- Rear half of a robot thumb's thick first segment. With the front half it encloses a motor and joins the thumb's root to its gearbox.
- Datum: root pin axis x, halves meeting at x 0, this one on −x; y to the thumb's back, z along it.
- Root: 3 mm pin ending at x −8, in a bracket arm whose side is at x −4.5. The thumb turns 27° on it.
- Gearbox: side face at x −8.5, hub axis at y 0, z 46.5, tilted 10°. On it stand a key, 7 × 5.5 and 1.7 high, at y 8.3, z 35.9, and a peg, 4 across and 1 high, at y −1.2, z 34. Its foot, as wide as the gearbox, has its rear edge at y 14.37, z 37.57. A column round its worm, from x −4 to 6, reaches 15 mm behind the hub axis and 8.5 mm beyond it, measured along the tilt.
- A fixed cap, 16 mm in diameter, covers the hub on the gearbox's side face.
- Motor: 12 mm diameter, 10 mm behind the hub axis.
- Palm side: a lug near z 3 to 16, on the turntable that carries the thumb; it stays still while the thumb bends and swings past it. Also a gripping pad up to about z 42.
- Root pin load: about 140 N over both halves.
- 400 a year.

The shell is structure as well as cover, since the root's load reaches the gearbox only through the two halves. I mill it from 7075-T6, outside and inside.

Recesses for the gearbox's key and peg have 0.03 mm of play all round. They carry the load by shape, so the screws only hold the halves together. Three M1.6 threads take them, two close to the root pin and one behind the motor.

The root pin turns in a 3.03 mm eye, which is blind and so keeps the pin from wandering out. A boss round it reaches in to x −4.55 and guides the bracket's arm.

The hollow goes out to x −8.5, which leaves about 3 mm of wall at the widest part. Some places are thinner: the pocket for the motor's leads goes out to x −9.3 and leaves 2.1 mm, or 0.9 mm where the pad's seat lies over it. Behind the key's recess about 1 mm is left, and behind the peg's, under the pad's edge, 0.7 mm. A round notch of 8.6 mm radius clears the hub, and a slanted cut on the palm side passes the turntable's lug. A seat 1.2 mm deep takes a gripping pad.

The hollow's back wall stays 0.14 mm clear of the rear edge of the gearbox's foot: it is at y 14.51 there, and the edge at y 14.37. A wall 0.15 mm further in would touch that edge, and only key and peg are to locate the gearbox. About 0.6 mm is left beside the rear thread. The foot reaches into the front half too, so I ask that half's designer to move its back wall out by the same 0.15 mm from z 34 to 42, to y 14.05 at z 34 and y 15.15 at z 42.5.

The part in CadQuery (millimetres):

```python
"""Thumb rear shell."""

import math
import cadquery as cq

TAP_DRILL = {1.6: 1.25, 2: 1.6, 2.5: 2.05, 3: 2.5}
PITCH = {1.6: 0.35, 2: 0.4, 2.5: 0.45, 3: 0.5, 8: 0.5, 10: 1}
MODULE = 0.5
WORM_PITCH_D = 6
SECTOR_TEETH = 28
WORM = (3.6, 4.65)  # thread and shoulder, each side of the mesh point
WORM_BEARING = (4, 8, 2)
THRUST_BEARING = (4, 9, 4)
WORM_WASHER = (4.05, 5, 0.2)
SHIM = (5, 8.95, 0.3)
TOWER_FOOT = -6.3
MOTOR_D = 12
SHORT_MOTOR_L = 27.5
MOTOR_PILOT_L = 0.6
ROOT_EYE = 3.03
THUMB_HALF, THUMB_TONGUE_HALF = 8.5, 4.5
THUMB_FIRST_L = 46.5
THUMB_WORM_TILT = -10
HUB_D = 16
THUMB_FIRST = [(-5.6, 7, -3.4, 0.6, 3, 3), (-4.6, 9.3, -4.8, 2.8, 4, 4), (-1.6, 10.4, -7.2, 6.2, 5, 5), (4.6, 10.9, -12, 10.8, 5, 5), (10, 11.2, -16.2, 13, 5, 5),
               (16, 11.4, -18.6, 14.7, 5, 5), (28, 11.5, -16.1, 17, 5, 5), (44.5, 11.5, -12, 18.3, 5, 5), (54, 10.6, -6, 18.2, 5, 5),
               (57.3, 9.4, -2, 16.8, 5, 5), (58.6, 7.5, 1, 14, 4, 4)]  # fmt: skip
THUMB_PAD, THUMB_PAD_T = [(-24, 19), (-10, 7.5, 4), (-4.3, 15, 8), (0.5, 33.5, 7), (-9, 40.5, 6), (-24, 45)], 1.2
THUMB_SCREWS = [(-3.1, 5.8), (3.7, 4.1), (15.8, 36.3)]
THUMB_KEY, THUMB_PEG = (7, 1.7), ((1, -12.5, 2), 1)  # width and height of the keys, and the pegs, that seat the drive in the shells


def outline(*corners):
    """A polygon; a third number rounds that corner."""
    points = [c[:2] for c in corners]
    if sum(a[0] * b[1] - a[1] * b[0] for a, b in zip(points, points[1:] + points[:1])) < 0:
        points.reverse()
    sketch = cq.Sketch().face(cq.Wire.makePolygon([cq.Vector(*p) for p in points], close=True))
    for u, v, radius in (c for c in corners if len(c) == 3):
        sketch = sketch.vertices(cq.selectors.NearestToPointSelector((u, v, 0))).fillet(radius).reset()
    return sketch


def box(u0, u1, v0, v1, radius=0):
    return outline(*[(u, v, radius) if radius else (u, v) for u, v in ((u0, v0), (u1, v0), (u1, v1), (u0, v1))])


def disc(u, v, radius):
    return cq.Sketch().push([(u, v)]).circle(radius).reset()


def belt(*wheels):
    """The outline of a belt led anticlockwise round circles (u, v, radius)."""
    runs = []
    for (u0, v0, r0), (u1, v1, r1) in zip(wheels, wheels[1:] + wheels[:1]):
        angle = math.atan2(v1 - v0, u1 - u0) - math.acos((r0 - r1) / math.hypot(u1 - u0, v1 - v0))
        out = cq.Vector(math.cos(angle), math.sin(angle))
        runs.append((cq.Vector(u0, v0) + out * r0, cq.Vector(u1, v1) + out * r1))
    edges = []
    for (start, end), (onward, _) in zip(runs, runs[1:] + runs[:1]):
        edges.append(cq.Edge.makeLine(start, end))
        if (onward - end).Length > 1e-6:
            edges.append(cq.Edge.makeTangentArc(end, end - start, onward))
    return cq.Sketch().face(cq.Wire.assembleEdges(edges))


def boss(sketch, start=-200, end=200):
    """Extrudes a sketch, drawn in (y, z), between two x coordinates."""
    start, end = sorted((start, end))
    return cq.Workplane("YZ", origin=(start, 0, 0)).placeSketch(sketch).extrude(end - start)


def even_rows(rows, count):
    """Rows at even steps, on curves that pass through the given ones and never overshoot them."""
    steps = [math.hypot(b[0] - a[0], max(abs(v - u) for u, v in zip(a[1:4], b[1:4]))) for a, b in zip(rows, rows[1:])]
    rates = [[(v - u) / h for u, v in zip(a, b)] for a, b, h in zip(rows, rows[1:], steps)]
    slopes = [rates[0], *([2 * p * q / (p + q) if p * q > 0 else 0 for p, q in zip(a, b)] for a, b in zip(rates, rates[1:])), rates[-1]]
    for i in range(count):
        s, k = i * sum(steps) / (count - 1), 0
        while k < len(steps) - 1 and s > steps[k]:
            s, k = s - steps[k], k + 1
        t, h = s / steps[k], steps[k]
        weights = ((1 + 2 * t) * (1 - t) ** 2, t * t * (3 - 2 * t), t * (1 - t) ** 2 * h, t * t * (t - 1) * h)
        yield [sum(w * v for w, v in zip(weights, values)) for values in zip(rows[k], rows[k + 1], slopes[k], slopes[k + 1])]


def section(z, half, y0, y1, pad, back):
    """An outline across z; a fullness of 2 is an ellipse and 6 nearly square."""
    points, count = [], 32
    for k in range(count):
        angle = math.radians(45 + 360 * k / count)
        u, v = -math.sin(angle), math.cos(angle)
        n = back if v > 0 else pad
        r = (abs(u) ** n + abs(v) ** n) ** (-1 / n)
        points.append(cq.Vector(half * r * u, (y0 + y1 + (y1 - y0) * r * v) / 2, z))
    return cq.Wire.assembleEdges([cq.Edge.makeSpline(points, periodic=True, parameters=list(range(count + 1)))])


def limb_body(rows, inset=0):
    """A smooth solid through the rows, each drawn in by the inset."""
    drawn = []
    for k, row in enumerate(rows):
        a, b = rows[max(k - 1, 0)], rows[min(k + 1, len(rows) - 1)]
        lean = [0 if row[i] in (a[i], b[i]) else min(abs(b[i] - a[i]) / (b[0] - a[0]), 1) for i in range(1, 4)]
        drawn.append((row[0], *(v + way * inset * math.hypot(1, s) for v, s, way in zip(row[1:4], lean, (-1, 1, -1))), *row[4:]))
    return cq.Workplane(obj=cq.Solid.makeLoft([section(*row) for row in even_rows(drawn, 2 * len(rows))]))


def pitch_radius(teeth):
    return MODULE * teeth / 2


def centres(teeth):
    return pitch_radius(teeth) + WORM_PITCH_D / 2


def bearing_end(worm):
    return worm[1] + WORM_BEARING[2]


def motor_face(worm):
    return -bearing_end(worm) - WORM_WASHER[2] - THRUST_BEARING[2] - SHIM[2]


def motor_seat(worm):
    return motor_face(worm) - MOTOR_PILOT_L


def thumb_keys(grow=0):
    """The outline and the height of a cheek's key and of its peg."""
    (width, key_h), ((y, z, radius), peg_h), axis = THUMB_KEY, THUMB_PEG, centres(SECTOR_TEETH)
    key = box(axis - width / 2 - grow, axis + width / 2 + grow, motor_seat(WORM) - grow, TOWER_FOOT + grow, 1.3 + grow)
    return [(key, key_h), (disc(y, z, radius + grow), peg_h)]


def thumb_mouth():
    """The hollow of the first thumb segment, open toward the bracket and toward the hub. Its back wall clears the gearbox's foot by 0.14."""
    return outline((-22, 14.5), (-13.5, 14.5), (-12.3, 28, 6), (-8.8, 42.2), (-20, 42.2), (-20, 62), (9, 62), (9, 44, 2), (15.15, 42.5, 2), (14.05, 34), (13.2, 28), (9, 5, 4), (6.5, 0), (9, -8), (-22, -8))


hub = cq.Location((0, THUMB_FIRST_L, 0), (0, 0, 1), THUMB_WORM_TILT)
notch = belt((0, THUMB_FIRST_L, HUB_D / 2 + 0.6), (11.5, 60, 0), (-20, 60, 0), (-20, 44, 0), (-9, 44.5, 0))
pad_seat = boss(outline(*THUMB_PAD), -20, 20).cut(limb_body(THUMB_FIRST, THUMB_PAD_T))

shell = (
    limb_body(THUMB_FIRST)
    .cut(pad_seat)
    .intersect(boss(box(-30, 30, -10, 70), -0.02, -20))
    .cut(boss(notch, -25, 25))
    .cut(boss(thumb_mouth(), -THUMB_HALF, THUMB_HALF))
    .cut(boss(box(0, 15.3, -9, 9.3, 1.7).moved(hub), -6.5, 6.5))  # room for the column round the gearbox's worm, which the shell's upper end covers
)
for key, height in thumb_keys(0.03):
    shell = shell.cut(boss(key.moved(hub), 0, -(THUMB_HALF + height + 0.1)))
axis, seat = centres(SECTOR_TEETH), motor_seat(WORM)
motor_room = box(0, axis + MOTOR_D / 2 + 0.25, seat - SHORT_MOTOR_L + 1.5, seat + 1.3, 1.3)
shell = shell.cut(boss(motor_room.moved(hub), 0, -THUMB_HALF))  # room for the motor
shell = shell.cut(boss(box(-4, axis + 4, -33, -16.5, 4).moved(hub), 0, -(THUMB_HALF + 0.8)))  # and for its leads

for at in THUMB_SCREWS[:2]:
    shell = shell.union(boss(disc(*at, 1.6), -0.02, -THUMB_HALF))
root = belt((0, 0, 3), (*THUMB_SCREWS[1], 1.7), (*THUMB_SCREWS[0], 1.7))
shell = shell.union(boss(root, -(THUMB_TONGUE_HALF + 0.05), -THUMB_HALF))
shell = shell.cut(boss(outline((-10.8, 3), (-13.2, 10.8), (-20, 16.3), (-20, 3))))  # passes the turntable's lug
shell = shell.cut(boss(disc(0, 0, ROOT_EYE / 2), 0, -9))

# Tapped holes, drilled three pitches deeper than their thread.
for at in THUMB_SCREWS:
    shell = shell.cut(boss(disc(*at, 1.6 / 2), 0, -3.6))
    shell = shell.cut(boss(disc(*at, TAP_DRILL[1.6] / 2), 0, -3.6 - 3 * PITCH[1.6]))

result = shell
```
